This body is the vacuum chamber and backbone of a robot gripper, 608 mm long between its end caps; 1,500 are needed a year. With x across, y along and z up from the middle of its underside, a 3 mm cup plate bears at z = -1 under up to 86 kPa of vacuum, its 104 × 606 mm gasket seals at z = 1, and its 42 fittings, 9.73 mm thick, reach z = 2 in rows at x = 37.5, 12.5, -12.5 and -37.5 (10, 11, 10 and 11 fittings, 56.25 mm apart, each row centred). On top, at z = 32, an ejector draws through a 16 × 50 mm opening at y = -72, a vacuum switch needs G1/8 at y = 262, and slot-8 nuts hold the tool and its 30 kg load at x = ±41.5, anywhere along y; plate clips slide in along both sides at z = 23, each locked by an M3 set screw at y = ±273 or -34.5, and M5 screws hold the caps at x = ±48, z = 19.5.

Nearly everything here runs the full length, so 6063-T6 is extruded: chamber, two top slots, two side slots and the channels for the cap screws come from one die. Openings, threads, set-screw dimples and the ends are machined.

The plate must not crush its gasket, so it bears on three 3 mm ribs at x = 0 and ±55, and between the outer ribs the underside is set back to z = 1. The middle rib would push the 1.8 mm floor up by more than half a millimetre at full vacuum; a 1.8 mm web props it on the deck. The ejector's opening is cut 6 mm deep, through the top of the web, so it draws from both halves.

Holes of 11 mm in the floor clear the fittings' ends. The deck is 2 mm thick, but 3.6 mm along the middle, which gives the G1/8 port about four turns of thread. The 4.2 mm channels are tapped M5 without drilling to depth.

CAD program (build123d, mm):

```python
"""Profile."""

from math import radians, tan
from build123d import *

X, Y, Z = Vector(1, 0, 0), Vector(0, 1, 0), Vector(0, 0, 1)
UP = (Align.CENTER, Align.CENTER, Align.MIN)
CUT = Mode.SUBTRACT
SIDES = (1, -1)
FOAM_GAP = 1
PLATE_FOAM_GAP = 2
G18_D = 9.73
CUP_PITCH, ROW_PITCH, ROW_COUNTS = 56.25, 25, (10, 11, 10, 11)
CUP_ROWS = [((1.5 - row) * ROW_PITCH, (1 - count) / 2 * CUP_PITCH, count) for row, count in enumerate(ROW_COUNTS)]  # x, first y, count
CUP_SPOTS = [(x, y + k * CUP_PITCH) for x, y, count in CUP_ROWS for k in range(count)]
LENGTH = 624
WIDTH = 120
PROFILE_H = 32
CAP_T = 8
PROFILE_L, HALF_W = LENGTH - 2 * CAP_T, WIDTH / 2
FLOOR_Z = PLATE_FOAM_GAP - FOAM_GAP  # between the outer ribs the underside is set back for the gasket
SHOULDER_R, COVE_DEPTH, COVE_TOP = 4, 1.8, 11.5
SLOT_X, SLOT_MOUTH = 41.5, 8.5
SLOT_W, SLOT_LIP, SLOT_DEPTH = 14, 2.2, 7.7
RAIL_Z, RAIL_MOUTH = 23, 8
RAIL_W, RAIL_DEPTH = 12, 8
WALL, CHANNEL_WALL, DECK_T, SPINE_W, SPINE_T = 1.8, 2.6, 2, 16, 3.6
STOP_X, STOP_W, STOP_END = 55, 3, 297  # three ribs on which the plate bears, so that vacuum doesn't crush its gasket; the middle one ends short of it
CAP_SCREW_X = 48
CAP_SCREW_Z = 19.5
CHANNEL_D = 4.2
CHANNEL_THREAD_L = 13
PORT_Y = 262
PORT_THREAD_L, PORT_DEPTH, G18_DRILL = 6.5, 8.5, 8.8
SUCTION_HOLE_D, OPENING_Y, OPENING_L, OPENING_W, OPENING_DEPTH = 11, -72, 50, 16, 6
CLIP_YS = (-288.5, -19, 288.5)
HOLDER_SCREW_Y = 15.5
HOLDER_WAYS = (1, -1, -1)  # the way along y from each clip's middle to its set screw
DIMPLE_D, DIMPLE_PILOT_D, DIMPLE_DEPTH = 4, 2, 1.5  # the screw's tip stands in a countersink, which places the clip over its slot in the plate
DIMPLE_YS = [y + way * HOLDER_SCREW_Y for y, way in zip(CLIP_YS, HOLDER_WAYS)]


def pegs(points, way, d, length, draft=0, mode=Mode.ADD):
    """Round bosses or holes from each point along way; with draft they narrow from d as they go."""
    with Locations(*[Plane(point, z_dir=way) for point in points]):
        if draft:
            Cone(d / 2, d / 2 - length * tan(radians(draft)), length, align=UP, mode=mode)
        else:
            Cylinder(d / 2, length, align=UP, mode=mode)


def tapped(points, way, thread, drill, length, depth):
    pegs(points, way, thread, length, mode=CUT)
    pegs(points, way, drill, depth, mode=CUT)


def at_z(spots, z):
    return [(x, y, z) for x, y in spots]


def outline(points, plane=Plane.XY, radius=0):
    with BuildSketch(plane) as sketch:
        with BuildLine():
            Polyline(points, close=True)
        make_face()
        if radius:
            fillet(sketch.vertices(), radius)
    return sketch.sketch


def panel(u0, v0, u1, v1, plane=Plane.XY, radius=0):
    """A rectangle between two corners."""
    with BuildSketch(plane) as sketch:
        with Locations(((u0 + u1) / 2, (v0 + v1) / 2)):
            RectangleRounded(abs(u1 - u0), abs(v1 - v0), radius) if radius else Rectangle(abs(u1 - u0), abs(v1 - v0))
    return sketch.sketch


def both_sides(half):
    return half + [(-x, y) for x, y in reversed(half)]


def opening(out, z):
    """The outline of the vacuum opening, grown by out, at height z."""
    with BuildSketch(Plane.XY.offset(z)) as sketch:
        with Locations((0, OPENING_Y)):
            SlotOverall(OPENING_L + 2 * out, OPENING_W + 2 * out, rotation=90)
    return sketch.sketch


def body_outline(low):
    """The outer line of the profile, carried down to low."""
    with BuildSketch() as sketch:
        with BuildLine():
            Polyline((0, low), (HALF_W, low), (HALF_W, 1.2))
            ThreePointArc((HALF_W, 1.2), (HALF_W - 1.3, 6), (HALF_W - COVE_DEPTH, COVE_TOP))
            Polyline((HALF_W - COVE_DEPTH, COVE_TOP), (HALF_W, COVE_TOP + 1.2), (HALF_W, PROFILE_H - SHOULDER_R))
            RadiusArc((HALF_W, PROFILE_H - SHOULDER_R), (HALF_W - SHOULDER_R, PROFILE_H), -SHOULDER_R)
            Polyline((HALF_W - SHOULDER_R, PROFILE_H), (0, PROFILE_H), (0, low))
        make_face()
        mirror(about=Plane.YZ)
    return sketch.sketch


def chamber_outline():
    """The vacuum chamber inside the profile."""
    inner, under_slot, under_rail = SLOT_X - SLOT_W / 2 - WALL, PROFILE_H - SLOT_DEPTH - WALL, RAIL_Z - RAIL_W / 2 - WALL
    side, boss = HALF_W - COVE_DEPTH - WALL, CAP_SCREW_X - CHANNEL_D / 2 - CHANNEL_WALL
    return outline(both_sides([(side + 1.2, FLOOR_Z + WALL), (side, 7), (side, under_rail), (boss + 2, under_rail), (boss, under_rail + 2), (boss, under_slot), (inner, under_slot),
                               (inner, PROFILE_H - DECK_T), (SPINE_W / 2 + 3, PROFILE_H - DECK_T), (SPINE_W / 2, PROFILE_H - SPINE_T)]), radius=1)


def profile_section():
    with BuildSketch() as sketch:
        add(body_outline(0))
        add(panel(-STOP_X, 0, STOP_X, FLOOR_Z), mode=CUT)
        add([panel(x - STOP_W / 2, -FOAM_GAP, x + STOP_W / 2, FLOOR_Z) for x in (-STOP_X, 0, STOP_X)])
        for s in SIDES:
            add(panel(s * SLOT_X - SLOT_W / 2, PROFILE_H - SLOT_DEPTH, s * SLOT_X + SLOT_W / 2, PROFILE_H - SLOT_LIP), mode=CUT)
            add(panel(s * (HALF_W - RAIL_DEPTH), RAIL_Z - RAIL_W / 2, s * (HALF_W - WALL), RAIL_Z + RAIL_W / 2), mode=CUT)
            with Locations((s * SLOT_X, PROFILE_H)):
                Rectangle(SLOT_MOUTH, SLOT_DEPTH, mode=CUT)
            with Locations((s * HALF_W, RAIL_Z)):
                Rectangle(RAIL_DEPTH, RAIL_MOUTH, mode=CUT)
        fillet([v for v in sketch.vertices() if v.Y < PROFILE_H - SHOULDER_R - 0.1 or abs(v.X) < HALF_W - SHOULDER_R - 0.1], 0.4)
        add(chamber_outline(), mode=CUT)
        add(panel(-WALL / 2, 0, WALL / 2, PROFILE_H))  # a web props the deck on the middle rib
        fillet([v for v in sketch.vertices() if abs(abs(v.X) - WALL / 2) < 0.01 and 0 < v.Y < PROFILE_H], 1)
        with Locations([(s * CAP_SCREW_X, CAP_SCREW_Z) for s in SIDES]):
            Circle(CHANNEL_D / 2, mode=CUT)
    return sketch.sketch


with BuildPart() as profile:
    extrude(Plane.XZ * profile_section(), PROFILE_L / 2, both=True)
    pegs(at_z(CUP_SPOTS, 0), Z, SUCTION_HOLE_D, FLOOR_Z + WALL + 1, mode=CUT)
    extrude(opening(0, PROFILE_H - OPENING_DEPTH), OPENING_DEPTH, mode=CUT)  # it opens into both halves of the chamber
    tapped([(0, PORT_Y, PROFILE_H)], -Z, G18_D, G18_DRILL, PORT_THREAD_L, PORT_DEPTH)  # G1/8 port for a vacuum switch
    for s in SIDES:
        dimples = [(s * (HALF_W - RAIL_DEPTH), y, RAIL_Z) for y in DIMPLE_YS]
        pegs(dimples, -s * X, DIMPLE_D, DIMPLE_DEPTH, 45, CUT)
        pegs(dimples, -s * X, DIMPLE_PILOT_D, DIMPLE_DEPTH, mode=CUT)
    for end in SIDES:
        extrude(panel(-STOP_W, end * STOP_END, STOP_W, end * PROFILE_L / 2, Plane.XY.offset(FLOOR_Z)), -PLATE_FOAM_GAP, mode=CUT)
        pegs([(s * CAP_SCREW_X, end * PROFILE_L / 2, CAP_SCREW_Z) for s in SIDES], -end * Y, 5, CHANNEL_THREAD_L, mode=CUT)

result = profile.part
```
